Design the front bumper of a 1.55 kg robot vacuum cleaner that meets furniture at 0.2 m/s. It slides 4 mm rearward. Heights are from the floor; radii and bearings from the body's axis.

The body behind has radius 123.2 up to height 72.2, then 111.5 up to 75. Its sides begin up to 2.4 ahead of the axis at radius 138. Stay within radius 141.

Three lugs at 0 and ±68.5°, top at 26, carry the bumper. The front one is 12.4 wide and ends 132.8 from the axis, the other two are 16 wide and end at 135. A rim is screwed on from below at radius 133.3, bearings ±30 and ±79°, height 20; its 2.2 mm screws enter 4.8. Two 5 mm springs at x ±22, height 23, end 131 ahead of the axis and push with 0.75 to 1.5 N each. A light beam 115.5 ahead, in a 5 mm fork between heights 42 and 50, must be broken within 2 mm of travel. A slot in the body's front wall, 4 mm wide and open upward from height 43, leads to it. 30,000 a year.

An ABS moulding with a 2 mm wall gives a light, tough shell. Its face has a radius of 139 and its top lies at 74.6.

The top flange runs in to radius 116.5. The body's step ends at 111.5, so after the 4 mm stroke 1 mm remains. The flange clears the step by at least 0.35 in height. The ends stop at least 4.5 mm short of the body's sides, again more than the stroke.

Thin ribs end 0.2 mm above the lugs and ride on them. At full stroke the lugs' outer corners come to a radius of 137 in the bumper. A 2 mm wall has its inside at 136.8 there and would stop on the side lugs after 3.7 mm, 0.3 short. So below height 31 the wall thins from inside, to 1.6 mm at the lugs, and clears their corners by 0.2 mm. Four screw bosses, 4.4 mm across, stand on thin webs so that the face doesn't sink. Bosses and ribs all end at height 32. The core forms them, and a single slide forms the inside above.

The spring seats are flared, so they gather the springs as the bumper is pushed on. A flag, 1 mm thick at its tip, stands 1 mm ahead of the beam at rest.

The model, in CadQuery:

```python
"""Bumper."""

from math import cos, radians, sin, tan
import cadquery as cq

FINE = 0.6
PILOT = 1.7
SIDES = (-1, 1)
HEIGHT, R_BODY = 75, 138
Z_SEAM = 26
CORNER_Y, CORNER_SLOPE = -2.5, 0.4  # where the bumper's recess ends
Z_STEP = 72.2
TOP_ROUND = 12
R_BUMPER = 139
Z_BUMPER = 17
STROKE = 4
BUMPER_END = -STROKE - 0.4
BUMPER_WALL = 2
R_LUG_ROOM = 137.2  # the lugs' outer corners come to 137 at full stroke
R_FLANGE = 116.5
RIM_SCREWS, RIM_SCREW_R, Z_RIM_BOSS = (-79, -30, 30, 79), 133.3, 20
POST_BEARING = 67.6
BUMPER_SPRING_X = 22
BUMPER_SPRING_Y = (-131, -104)
Z_BUMPER_SPRING = 23
Z_FLAG = 44
Z_SHELF = 32
ROOF_DRAFT = 3


def polar(r, angle):
    return r * cos(radians(angle)), r * sin(radians(angle))


def rect(x0, x1, y0, y1):
    return cq.Workplane("XY").center((x0 + x1) / 2, (y0 + y1) / 2).rect(x1 - x0, y1 - y0)


def turned(*points):
    """Revolves an outline in (r, z) about z; the seam lies to the rear."""
    return cq.Workplane("YZ").polyline(points).close().revolve(360, (0, 0, 0), (0, 1, 0))


def hanging(profile, z0, z1):
    """Extrudes the profile from z0 down to z1, narrowing by the draft."""
    return profile.extrude(z0 - z1, taper=FINE).mirror("XY").translate((0, 0, z0))


def bearing(solid, angle):
    """Moves a solid to the bumper's rim at that bearing: its x runs round the body, its y points inward."""
    return solid.translate((0, -R_BUMPER, 0)).rotate((0, 0, 0), (0, 0, 1), angle)


RIM_SCREW_SPOTS = [polar(RIM_SCREW_R, a - 90) for a in RIM_SCREWS]


def front(shift=0.0):
    """The bumper's part of the plan, its slanted ends moved rearward by shift."""
    (x0, y0), (x1, y1) = [(x, CORNER_Y - CORNER_SLOPE * (R_BODY - x) + shift) for x in (100, 155)]
    points = [(-x0, y0), (-x1, y1), (-155, -155), (155, -155), (x1, y1), (x0, y0)]
    return cq.Workplane("XY", origin=(0, 0, Z_BUMPER)).polyline(points).close()


def bumper_room():
    """The bumper's inside. Its roof rises toward the flange's edge, as draft for the mould's slide."""
    foot, corner = R_BUMPER - BUMPER_WALL, R_BUMPER - BUMPER_WALL - 0.95
    rise, eaves = tan(radians(ROOF_DRAFT)), R_BUMPER - 1 - TOP_ROUND

    def roof(r):
        return HEIGHT - 0.4 - BUMPER_WALL + (eaves - r) * rise

    room = turned((0, Z_BUMPER), (foot, Z_BUMPER), (corner, roof(corner)), (R_FLANGE, roof(R_FLANGE)), (0, roof(R_FLANGE)))
    return room.edges(cq.selectors.RadiusNthSelector(1)).fillet(TOP_ROUND - BUMPER_WALL)


guide, seat = Z_SEAM + 0.2, BUMPER_SPRING_Y[0]

bumper = (
    turned((0, Z_BUMPER), (R_BUMPER, Z_BUMPER), (R_BUMPER - 1, HEIGHT - 0.4), (0, HEIGHT - 0.4))
    .faces(">Z").edges("%CIRCLE").fillet(TOP_ROUND)
    .intersect(front(BUMPER_END).extrude(HEIGHT - Z_BUMPER, taper=FINE))
    .cut(bumper_room())
)

# clears the lugs; widens downward for the core
bumper = bumper.cut(
    turned((0, Z_BUMPER), (R_LUG_ROOM + 0.1, Z_BUMPER), (R_LUG_ROOM, Z_SEAM + 1), (R_LUG_ROOM - 0.6, Z_SHELF), (0, Z_SHELF))
)
bumper = bumper.cut(cq.Workplane("XY", origin=(0, 0, Z_STEP - 1)).circle(R_FLANGE).extrude(HEIGHT - Z_STEP + 1))

# screw bosses, each on a thin web
boss_r = 4.4 / 2 + (Z_SHELF - Z_RIM_BOSS) * tan(radians(FINE))
bumper = bumper.union(hanging(cq.Workplane("XY").pushPoints(RIM_SCREW_SPOTS).circle(boss_r), Z_SHELF, Z_RIM_BOSS))

# screw holes: straight where the screw grips, drafted beyond
grip = 4.5 * PILOT
bumper = bumper.cut(
    cq.Workplane("XY", origin=(0, 0, Z_RIM_BOSS)).pushPoints(RIM_SCREW_SPOTS).circle(PILOT / 2).extrude(grip)
)
bumper = bumper.cut(
    cq.Workplane("XY", origin=(0, 0, Z_RIM_BOSS + grip)).pushPoints(RIM_SCREW_SPOTS).circle(PILOT / 2)
    .extrude(10.4 - grip, taper=FINE)
)

for a in RIM_SCREWS:
    web = hanging(rect(-0.65, 0.65, 1, R_BUMPER - RIM_SCREW_R - 1.5), Z_SHELF, Z_RIM_BOSS + 0.3)
    bumper = bumper.union(bearing(web, a))

for a in (-POST_BEARING, 0, POST_BEARING):
    bumper = bumper.union(bearing(hanging(rect(-0.65, 0.65, 1, 10.6), Z_SHELF, guide), a))  # these ride on the lugs

# flared seats, which gather and load the springs as the bumper slides on
half = [(4, -1.3), (4.9, 3.5), (3.6, 3.5), (2.7, 0.05)]
flare = cq.Workplane("XY").polyline(half + [(-x, y) for x, y in reversed(half)]).close()
spring_seat = [
    hanging(flare, Z_SHELF, Z_BUMPER_SPRING - 3.2),
    hanging(rect(-0.65, 0.65, -5, -0.6), Z_SHELF, Z_BUMPER_SPRING - 3),
    hanging(rect(-0.65, 0.65, -0.6, 3.5), Z_SHELF, guide),
]
for piece in spring_seat:
    for s in SIDES:
        bumper = bumper.union(piece.translate((s * BUMPER_SPRING_X, seat, 0)))

# flag for the optocoupler
tip = cq.Sketch().push([(0, Z_FLAG + 3.5)]).rect(1, 7)
root = cq.Sketch().push([(0, Z_FLAG + 6.8)]).rect(1.4, 14.4)
flag = (
    cq.Workplane("XZ", origin=(0, -R_FLANGE, 0))
    .placeSketch(tip, root.moved(cq.Location(cq.Vector(0, 0, R_BUMPER - 1.5 - R_FLANGE))))
    .loft(ruled=True)
)
bumper = bumper.union(flag)

result = bumper
```
